One wall of the equipment box on a forging manipulator has to let a switch cabinet's door open outward, so that an electrician can reach the isolator without lifting the lid.

Use the wall's middle as datum. The wall fits between end walls 910 mm apart and stands 630 mm high, from a beam to the lid. Outside, a bar 60 mm high runs along its whole top edge and another along its bottom edge. The cabinet's face stands 10 mm behind the wall's inner side. Its door is 620 mm long, 480 mm high and 25 mm thick, central on the datum, and hinged at one end.

The wall also carries the lid's fixing lugs at its upper corners. Expect scale, heat and knocks. Six are needed yearly.

The door stands in the wall's plane when shut, so the wall becomes a frame round it. I cut it from 10 mm S235 plate, 910 × 630 mm, and weld it in. That thickness stands up to knocks and gives the lid's lugs a sound base.

The opening is 680 × 500 mm. At the ends it leaves 30 mm beside the door, so that a 25 mm thick leaf can swing out on its hinge. Above and below it leaves 10 mm. More height is not to be had: the two bars leave 510 mm between them, and the opening stays 5 mm clear of each.

Its corners have a radius of 10 mm, which avoids a sharp notch and gives the leaf the full 30 mm over its whole height. A radius of 30 mm would clear the door's square corners while it is shut, but not as it opens. The leaf turns 25 mm past the door's end, and level with its upper and lower edges such corners would leave only 22 mm, so it would jam at about 63°. The frame keeps 115 mm of plate at each end and 65 mm above and below.

CAD program (build123d, mm):

```python
"""Hood far side. The starter's door opens through it."""

from build123d import *

HOOD_FRONT = 2400
HOOD_REAR = 3330
HOOD_WAIST = 1890
HOOD_TOP = 2530
HOOD_T = 10
HOOD_LENGTH = HOOD_REAR - HOOD_FRONT
SERVICE_OPENING = (680, 500)


def box_corners(x0, x1, y0, y1):
    return [(x0, y0), (x1, y0), (x1, y1), (x0, y1)]


def outline(corners):
    """A face through corners (x, y), or (x, y, r) where the corner is rounded."""
    area = sum(a[0] * b[1] - b[0] * a[1] for a, b in zip(corners, corners[1:] + corners[:1]))
    with BuildSketch(mode=Mode.PRIVATE) as face:
        Polygon(*[c[:2] for c in corners[::1 if area > 0 else -1]], align=None)
        for x, y, r in (c for c in corners if len(c) == 3):
            fillet(face.vertices().sort_by_distance((x, y, 0))[0], r)
    return face.sketch


def plate(t, shape, *holes, windows=()):
    """A plate cut to a face or to corners, with windows, and through holes given as (diameter, points)."""
    face = outline(shape) if isinstance(shape, list) else shape
    openings = [outline(w) if isinstance(w, list) else w for w in windows]
    with BuildPart() as part:
        with BuildSketch(Plane.XY.offset(-t / 2)):
            add(face)
            for opening in openings:
                add(opening, mode=Mode.SUBTRACT)
        extrude(amount=t, dir=(0, 0, 1))
        for d, points in holes:
            with Locations(*points):
                Hole(d / 2)
    return part.part


def panel(length, width, t, *holes, windows=()):
    return plate(t, box_corners(-length / 2, length / 2, -width / 2, width / 2), *holes, windows=windows)


w, h = SERVICE_OPENING

# The corners' small radius leaves the door's leaf its full room to turn.
result = panel(HOOD_LENGTH - 2 * HOOD_T, HOOD_TOP - HOOD_T - HOOD_WAIST, HOOD_T, windows=[[(x, y, 10) for x, y in box_corners(-w / 2, w / 2, -h / 2, h / 2)]])
```
